Needed: the side plate of a fork at the front of a weight bench's lever. Two identical plates, one on each side of the lever's round arm, hold the curl handle's pin and a rod for a strap hook.

Datum is the arm's front end, on its axis. The arm is 50.8 mm in diameter, and the plates are welded to its flanks. The 10 mm handle pin crosses 98 ahead of the datum and 75 below; it is pulled out by hand and must line up in both plates. The handle's hub is 49 wide and turns between them. The 7.9 mm hook rod crosses 52 ahead and 81 below, and is welded in.

Behind the datum, a 100 mm foam roller has its axis 84 back and begins 28.5 from the mid-plane.

Uneven hands put up to 500 N on one plate at the pin, in its plane. Output is 40,000 plates a year.

Lying against the arm's flanks, two flat plates stand 50.8 mm apart, which leaves the 49 mm hub a little side play. So the piece is a flat stamping in S235. The foam overlaps the plate's rear edge and leaves 3.1 mm beside the arm; 3.04 mm sheet fits.

A flat plate touches a round tube only at mid-height. The upper edge therefore ends on the arm's axis, over 46 mm, and gives the weld a ledge.

From there the plate drops below the arm and runs forward as a 34 mm deep strip to the pin. The strip is weakest where it leaves the inner corner, 83 mm from the pin: 500 N x 83 mm = 41.5 N·m, about 71 MPa. That corner has a 20 mm radius.

The rod's 8.2 mm hole is punched. The 10.2 mm pin hole is drilled through both plates after welding, because welding would pull two punched holes out of line.

The model, in CadQuery:

```python
"""Fork plate. The origin lies on the arm's axis, 376 mm behind the arm's front end; x runs back along the arm, y up and square to it."""

import cadquery as cq

SHEET = 3.04
PIN_AT = (-474, -75)
RETAINER_AT = (-428, -81)
# (x, y, corner radius)
FORK = [(-325, 0, 4), (-371, 0, 4), (-371, -58, 20), (-491, -58, 16), (-491, -92, 16), (-325, -92, 50)]
PIN_HOLE = 10.2

FORK_HOLES = [(PIN_AT, PIN_HOLE), (RETAINER_AT, 8.2)]

plate = (
    cq.Workplane("XY")
    .workplane(offset=-SHEET / 2)
    .polyline([c[:2] for c in FORK])
    .close()
    .extrude(SHEET)
)
for x, y, r in FORK:
    plate = plate.edges(cq.selectors.NearestToPointSelector((x, y, 0))).fillet(r)

for at, d in FORK_HOLES:
    plate = plate.faces(">Z").workplane(origin=(0, 0, 0)).pushPoints([at]).hole(d)

result = plate
```
